- Spans from the ring round a camera's lens to the cradle's side plate, on the side where the camera's grip sticks out.
- Datum: the lens axis and the ring's rear face.
- Ring: 5 mm thick, with three 2.7 mm holes 48.5 mm from the axis and 10 mm apart in height, the middle one level with it. Screws are M2.5 × 10 from the front.
- Side plate: its inner face is 113 mm from the lens axis. Two M3 × 12 screws come through its 7 mm, 16 mm apart in height, centred 5 mm above the lens axis and 3 mm behind the ring's face.
- The lens, 76 mm in diameter here, must stay clear. The camera's grip begins 8 mm behind the ring's face, and can slide 2 mm closer.
- Load: 26 N in any direction, from a hard landing.
- Needed: 200 a year.

This is a flat plate of 6061, milled from bar, 71 × 34 × 6 mm.

The thickness is squeezed from two sides. The side plate's M3 screws enter the end of the wing, and 6 mm leaves 1.5 mm of metal on each side of the thread. More would foul the camera's grip, which just reaches the wing when the camera is slid right forward.

It starts 42 mm from the lens axis, 4 mm clear of the lens. Three M2.5 threads run through it and hold 5 mm of each ring screw. The end threads are 7 mm deep and take 5 mm.

Weight acts along the 34 mm height and hardly strains it. A jolt forwards is worse: 26 N at 64 mm over the 159 mm³ left beside the three threads gives 10 MPa, and the end moves by less than 0.1 mm. So it needs no ribs.

CAD program (CadQuery, mm):

```python
"""Long wing: x runs outward from its inner end, 42 mm from the lens axis, and y down from the axis's height; the ring's rear face is at z = 3."""

import cadquery as cq

PITCH = {2: 0.4, 2.5: 0.45, 3: 0.5, 4: 0.7}
LIP = 1
BOSS_L = 2
IDLER_X = -121
CHEEK_T = 7
LEFT_CHEEK_X = IDLER_X - LIP + BOSS_L + CHEEK_T
CAMERA_DROP = 5
WING_T = 6
WING_H = 34
WING_GAP = 42
WING_SCREW_Z = 8
RING_SCREW_X = 48.5
RING_SCREW_PITCH = 10


def tapped(work, m, depth):
    """A blind thread, drilled three pitches deeper."""
    return work.cboreHole(m - PITCH[m], m, depth, depth + 3 * PITCH[m])


length = -LEFT_CHEEK_X - WING_GAP
axis_y = -CAMERA_DROP

part = (
    cq.Workplane("XY")
    .box(length, WING_H, WING_T, centered=(False, True, True))
    .edges("|Z and <X")
    .fillet(2)
    .faces(">Z")
    .workplane(origin=(RING_SCREW_X - WING_GAP, 0, 0))
    .pushPoints([(0, k * RING_SCREW_PITCH) for k in (-1, 0, 1)])
    .hole(2.5)
)
screws = (
    part.faces(">X")
    .workplane(origin=(length, axis_y, 0))
    .pushPoints([(y, 0) for y in (WING_SCREW_Z, -WING_SCREW_Z)])
)

result = tapped(screws, 3, 7)
```
